This ring joins a robot's last joint to its tool plate and houses a cable socket. Datum: the joint's output face, z = 0; the tool plate seats at z = -24 mm.

- Joint: spigot 71.85 mm, 3 high; eight M5 threads on 86 mm from 0°, 6.8 deep; a 4 mm dowel at 22.5° on that circle, 7 proud. It can be reached only from the tool's side.
- Tool plate, 106 mm across: spigot 65.92 mm, 3 long; four M6 screws at radius 43, at 60, 120, 240 and 300°, reaching 12.5 in; a 5 mm dowel at radius 44, 195°, 6 proud.
- Socket at 157.5°: M10 x 0.75 thread, head 7 high, to lie flush; its spanner needs 19 mm.
- Keep 64 mm free inside for a board and cables.

The joint's housing is 126 mm across; match it, and put a zero mark at -30°. Peak torque is 204 N m. People work close by. We build 200 a year.

Two pilots, two screw rings and a radial port have to share a ring 24 mm thick. It is turned from 6061, drilled on the mill and chrome-plated.

The bore is 72 mm for the joint's spigot, 4 mm deep, then 66 mm for the tool plate's.

The M5 screws go in from the front. Counterbores of 9.5 x 13.5 mm leave 10.5 mm under the heads, so M5 x 16 screws reach 5.5 mm into the joint's 6.8 mm threads. The tool plate then covers them. At 204 N m each needs 204 / (0.043 x 8 x 0.15) = 4 kN of clamping, which a class 12.9 M5 gives with ease.

The M6 threads are 14.5 mm deep, 2 mm more than the screws reach, and lie between the M5 holes.

The socket's thread runs through at mid-height, between two M5 holes, from a 19 x 7 mm counterbore that sinks its head. The front edge has a 7 mm radius, kind to hands. The socket's counterbore cuts into that radius, where a plain rim would leave the metal an edge of about 50°, so the rim is rounded by 0.4 mm all round, before plating. A countersink 0.4 mm deep would miss most of it, as the skin falls away by up to 1.6 mm across the counterbore.

The model, in CadQuery:

```python
"""Tool collar."""

import math
import cadquery as cq


class Ring:
    """Screws or pins of one size, evenly spaced on a circle."""

    def __init__(self, count, size, circle, start=0, length=0):
        self.count, self.size, self.circle, self.start, self.length = count, size, circle, start, length

    @property
    def angles(self):
        return [self.start + 360 * k / self.count for k in range(self.count)]

    @property
    def at(self):
        return [polar(self.circle / 2, a) for a in self.angles]


def polar(radius, angle):
    return radius * math.cos(math.radians(angle)), radius * math.sin(math.radians(angle))


def top(z):
    return cq.Plane((0, 0, z), (1, 0, 0), (0, 0, 1))


def bottom(z):
    return cq.Plane((0, 0, z), (1, 0, 0), (0, 0, -1))


def radial(radius, angle, z):
    """A place on a round face, looking out."""
    return cq.Plane((*polar(radius, angle), z), (0, 0, 1), (*polar(1, angle), 0))


def mirrored(points):
    """A pattern as the mating face sees it."""
    return [(x, -y) for x, y in points]


PITCH = {3: 0.5, 4: 0.7, 5: 0.8, 6: 1, 8: 1.25, 10: 1.5}
TAP_DRILL = {3: 2.5, 4: 3.3, 5: 4.2, 6: 5, 8: 6.8, 10: 8.5}
CLEAR = {3: 3.4, 4: 4.5, 5: 5.5, 6: 6.6, 8: 9, 10: 11, 12: 13.5}
SINK = {3: 6.5, 4: 8, 5: 9.5, 6: 11, 8: 14, 10: 17.5}
DRILL_POINT = 140
LEAD_IN = 0.5
EDGE = 0.4  # cut edges that a hand meets are broken so far
SPIGOT = 3
TOOL_TURN = -60
MARK_D, MARK_DEPTH, MARK_LENGTH = 3, 1.2, 9  # the zero marks: a pair meets across each seam when its joint stands at zero
BARREL_MARK = -90
COLLAR_MARK = BARREL_MARK - TOOL_TURN
COLLAR_T, COLLAR_ROUND = 24, 7
COLLAR_GRIP = 10.5  # the collar is screwed to J6 from the front, under the tool flange
TOOL_SCREWS = [polar(43, a) for a in (60, 120, 240, 300)]  # M6, which hold the flange on the collar
TOOL_PILOT, TOOL_DOWEL = 66, Ring(1, 5, 88, 195, 12)
TOOL_SOCKET_AT, TOOL_SOCKET_Z, TOOL_SOCKET_SINK = 157.5, -12, (19, 7)  # flush with the collar, with room for a socket spanner
TOOL_SOCKET_D = 10
PILOT, FLANGE_SCREWS, DOWEL = 72, Ring(8, 5, 86, 0, 16), Ring(1, 4, 86, 22.5, 14)  # of J6's output flange
WRIST_D = 126


def blind_hole(d, depth, core, end, lead=0):
    """What drill and tap or reamer take away; threads are plain, at their major diameter."""
    mouth = [(d / 2 + lead + 1, 1), (d / 2, -lead)] if lead else [(d / 2, 1)]
    tip = end + core / 2 / math.tan(math.radians(DRILL_POINT / 2))
    points = [(0, 1), *mouth, (d / 2, -depth), (core / 2, -depth), (core / 2, -end), (0, -tip)]
    return cq.Workplane("XZ").polyline(points).close().revolve(360, (0, 0), (0, 1)).val()


def tapped(face, at, size, depth):
    hole = blind_hole(size, depth, TAP_DRILL[size], depth + 3 * PITCH[size])
    return cq.Workplane(face).pushPoints(at).eachpoint(lambda loc: hole.moved(loc), True)


def dowelled(face, ring, flip=False):
    """The blind half of a dowel's seat."""
    depth = ring.length / 2
    hole = blind_hole(ring.size, depth, ring.size - 0.2, depth + 0.6, lead=0.3)
    at = mirrored(ring.at) if flip else ring.at
    return cq.Workplane(face).pushPoints(at).eachpoint(lambda loc: hole.moved(loc), True)


def mark_at(d, angle):
    return polar(d / 2 + MARK_D / 2 - MARK_DEPTH, angle)


TOOL_PORT = radial(WRIST_D / 2, TOOL_SOCKET_AT, TOOL_SOCKET_Z)
front = bottom(-COLLAR_T)

collar = (
    cq.Workplane("XZ")
    .moveTo(PILOT / 2 + LEAD_IN, 0)
    .lineTo(WRIST_D / 2 - 1, 0)
    .lineTo(WRIST_D / 2, -1)
    .lineTo(WRIST_D / 2, COLLAR_ROUND - COLLAR_T)
    .tangentArcPoint((WRIST_D / 2 - COLLAR_ROUND, -COLLAR_T), relative=False)
    .lineTo(TOOL_PILOT / 2 + LEAD_IN, -COLLAR_T)
    .lineTo(TOOL_PILOT / 2, LEAD_IN - COLLAR_T)
    .lineTo(TOOL_PILOT / 2, -SPIGOT - 1)
    .lineTo(PILOT / 2, -SPIGOT - 1)
    .lineTo(PILOT / 2, -LEAD_IN)
    .close()
    .revolve(360, (0, 0), (0, 1))
)

# the zero mark in the rim
collar = collar.cut(
    cq.Workplane(top(0)).pushPoints([mark_at(WRIST_D, COLLAR_MARK)]).circle(MARK_D / 2).extrude(-MARK_LENGTH)
)

# J6's dowel and screws
collar = collar.cut(dowelled(top(0), DOWEL))
collar = (
    collar.copyWorkplane(cq.Workplane(front))
    .pushPoints(FLANGE_SCREWS.at)
    .cboreHole(CLEAR[FLANGE_SCREWS.size], SINK[FLANGE_SCREWS.size], COLLAR_T - COLLAR_GRIP)
)

# tool flange screws and dowel
collar = collar.cut(tapped(front, TOOL_SCREWS, 6, 14.5))
collar = collar.cut(dowelled(front, TOOL_DOWEL, flip=True))

# tool socket
sink_d, sink_depth = TOOL_SOCKET_SINK
port = cq.Workplane(TOOL_PORT).workplane(offset=1)
collar = collar.cut(port.circle(sink_d / 2).extrude(-sink_depth - 1))
collar = collar.cut(port.circle(TOOL_SOCKET_D / 2).extrude(-(WRIST_D - TOOL_PILOT) / 2 - 2.5))

# the rim of the socket's counterbore, which follows the curved skin
collar = (
    collar.edges()
    .filter(lambda e: e.geomType() not in ("LINE", "CIRCLE") and TOOL_PORT.toLocalCoords(e.Center()).z > -sink_depth)
    .fillet(EDGE)
)

result = collar
```
